The beam turns the weight of a sample into strain for four foil gauges, in a bench moisture analyzer that reads 0.01 g. Datum: the weighing axis at the base plate's top, y toward the fixed end.
- Rated load 300 g, with at least 1 mV/V from a full bridge. A sample off centre must not tilt the loaded end.
- A 10 mm post stands on the beam at the axis, 23 mm up, held by an M4 screw from below. Its foot has a flat 4 mm from the axis, 2.5 high, facing the fixed end, which must key it.
- The plate offers two 3 mm dowels, 4 mm proud, at y 64 and 86, and M4 screws from below at y 70.5 and 79.5. A 12 mm hole through it on the axis takes the head of the post's screw.
- Stop screws above and below at y 12 are set 0.6 mm away, and must touch at 3.5 to 4.4 N.
- Room under a cover: 50 wide, 27 high, y −16 to 91.
- 3,000 a year.

To sink without tilting, the loaded end hangs on two parallel arms with four thin necks. I bore two 21.2 mm holes at y 20 and 52 through a beam 22 mm high, which leaves 0.4 mm at each neck, and join them by a window 12 high, so that the arms between stay 5 mm thick and stiff.

At 300 g each neck carries 2.94/2 × 16 = 23.5 N mm. On a section 15 wide that is 59 MPa, or about 0.8 mm/m of strain in 7075-T6, enough for roughly 1.3 mV/V averaged over a gauge. I estimate 0.15 mm a newton, so the stops touch near 4 N; this is to be measured.

A foot 3 mm deep lifts the moving part off the plate. The head of the post's screw is 4 mm high and dips 1 mm into the plate's hole. The rear dowel stands in a slot, which takes up scatter in the dowels' distance. A 2 mm step 4.1 from the axis keys the post's flat.

The beam is sawn from bar and milled; the necks are bored in one set-up, over a web that is removed last.

The part in CadQuery (millimetres):

```python
"""Cell beam. A parallel guide: two arms on four necks. The origin lies under the post, 3 above the plate's top."""

import cadquery as cq

BEAM_W, BEAM_H, BEAM_Y, FOOT_Y, FOOT_H, NECK = 15, 22, (-8, 90), 60, 3, 0.4
NECK_Y = (20, 52)
WAIST = 12
BEAM_SCREWS = (70.5, 79.5)
DOWELS, DOWEL_D, DOWEL_IN, DOWEL_PLAY = (64, 86), 3, 4, 0.02  # they keep the beam's loaded end within 0.2 of its place
DOWEL_SLOT = (3.6, 3.05)  # the rear one stands in a slot along the beam, which takes up the scatter of their distance
POST_STEP = 2
STEP_Y = 4.1


def block(x, y, z):
    return cq.Workplane("XY", origin=(x[0], y[0], z[0])).box(x[1] - x[0], y[1] - y[0], z[1] - z[0], centered=False)


TAP_DEEP = 11
DRILL_DEEP = 14
DOWEL_DEEP = DOWEL_IN + 2
M4_CLEAR = 4.5

beam = (
    cq.Workplane("YZ")
    .polyline([(BEAM_Y[0], 0), (FOOT_Y, 0), (FOOT_Y, -FOOT_H), (BEAM_Y[1], -FOOT_H), (BEAM_Y[1], BEAM_H), (BEAM_Y[0], BEAM_H)])
    .close()
    .extrude(BEAM_W / 2, both=True)
)
necks = (
    cq.Workplane("YZ")
    .pushPoints([(y, BEAM_H / 2) for y in NECK_Y])
    .circle(BEAM_H / 2 - NECK)
    .extrude(BEAM_W, both=True)
)
waist = (
    cq.Workplane("YZ")
    .center(sum(NECK_Y) / 2, BEAM_H / 2)
    .rect(NECK_Y[1] - NECK_Y[0], WAIST)
    .extrude(BEAM_W, both=True)
)
beam = beam.cut(necks).cut(waist)
beam = beam.cut(block((-BEAM_W, BEAM_W), (BEAM_Y[0], STEP_Y), (BEAM_H - POST_STEP, BEAM_H)))
beam = beam.cut(cq.Workplane("XY").circle(M4_CLEAR / 2).extrude(BEAM_H))

foot = cq.Workplane("XY", origin=(0, 0, -FOOT_H))
screws = [(0, y) for y in BEAM_SCREWS]
beam = beam.cut(foot.pushPoints(screws).circle(2).extrude(TAP_DEEP))  # M4
beam = beam.cut(foot.pushPoints(screws).circle(1.65).extrude(DRILL_DEEP))
beam = beam.cut(foot.pushPoints([(0, DOWELS[0])]).circle((DOWEL_D + DOWEL_PLAY) / 2).extrude(DOWEL_DEEP))
beam = beam.cut(foot.pushPoints([(0, DOWELS[1])]).slot2D(*DOWEL_SLOT, angle=90).extrude(DOWEL_DEEP))

result = beam
```
